- Fixes a round glass stage, 178 mm across, to the top of a plastic tower and keeps spills out. Datum: the stage's centre.
- The gap between them is 0.5 mm.
- Tower top: 125 mm wide, its front a half-round of 62.5 mm radius centred at y +7, its rear cut by an 84.5 mm radius about the datum.
- A metal head above is pulled down by screws through the thin tower top, at (0, -68) and (±12, +5). It squeezes a seal onto the glass, and the tower top must not bow up there.
- Posts and leads pass through glass holes: 10 mm at the screws, 18 mm at (0, -42), 7 mm at (±13, -16), and 41 mm at (0, +47).
- Water, ethanol and dilute bleach may reach the edge.
- 3,000 a year.

Acrylic foam tape bonds, seals and evens out the moulded tower in one piece, where a liquid adhesive would need a jig and curing time. It is 0.5 mm thick to fill the gap, and is cut flat with a steel-rule die.

A ring 3.5 mm wide follows the tower's edge, 0.3 mm inside it, so tape laid slightly off doesn't hang over. A ring alone would leave the tower top unsupported where the screws pull it upward. So a tongue 41 mm wide runs forward from the rear to y +22, past all three screws. The glass, pressed down by the head's seal, then holds the tower top down through the tongue. The tongue ends 4.5 mm short of the large hole and repeats the smaller ones.

The narrow place is the front: the large hole leaves only about 1.7 mm of the ring's width under glass.

CAD program (FreeCAD, mm):

```python
"""Stage tape. Acrylic foam tape, which seals the glass to the rim of the tower; its tongue backs the tower's top where the head's screws pull."""

import math

import FreeCAD as App
import Part
from FreeCAD import Vector

DISC_Y = 120
WELL_R = 89.5
TOWER_R = 62.5
TOWER_Y = 127
LAND_R = WELL_R - 5
HEAD_Y = 167
REACH = 89
TAPE_T = 0.5
GASKET_OUT = 0.3
GASKET_IN = 3.8
TONGUE_W, TONGUE_END, TONGUE_R = 41, HEAD_Y - DISC_Y - 25, 4  # of the tape, under the plate; its end from the stage's centre
POSTS, LED_AT, LEAD_AT = [(0, -115), (-12, -42), (12, -42)], (-13, -63), (13, -63)
FLANGE_D = 15
STAGE_HOLES = [(41, (0, 0)), *[(10, at) for at in POSTS], (FLANGE_D + 3, (0, -REACH)), (7, LED_AT), (7, LEAD_AT)]


def tower_outline(inset):
    r, land_r = TOWER_R - inset, LAND_R - inset
    top = TOWER_Y - DISC_Y
    low = -math.sqrt(land_r**2 - r**2)  # where the straight sides meet the land's circle
    a, b, c, d = Vector(r, top, 0), Vector(-r, top, 0), Vector(-r, low, 0), Vector(r, low, 0)
    return Part.Face(Part.Wire([
        Part.Arc(a, Vector(0, top + r, 0), b).toShape(),
        Part.LineSegment(b, c).toShape(),
        Part.Arc(c, Vector(0, -land_r, 0), d).toShape(),
        Part.LineSegment(d, a).toShape(),
    ]))


TAPE_HOLES = [(d, (x, y + HEAD_Y - DISC_Y)) for d, (x, y) in STAGE_HOLES[1:]]

tongue = Part.makeBox(TONGUE_W, 2 * LAND_R, TAPE_T, Vector(-TONGUE_W / 2, TONGUE_END - 2 * LAND_R, 0))
tongue = tongue.makeFillet(TONGUE_R, [e for e in tongue.Edges if e.BoundBox.ZLength > TAPE_T / 2])

# The opening leaves the tongue standing
opening = tower_outline(GASKET_IN).extrude(Vector(0, 0, TAPE_T)).cut(tongue)
tape = tower_outline(GASKET_OUT).extrude(Vector(0, 0, TAPE_T)).cut(opening)
for d, (x, y) in TAPE_HOLES:
    tape = tape.cut(Part.makeCylinder(d / 2, TAPE_T + 2, Vector(x, y, -1)))

result = tape
Part.show(result)
```
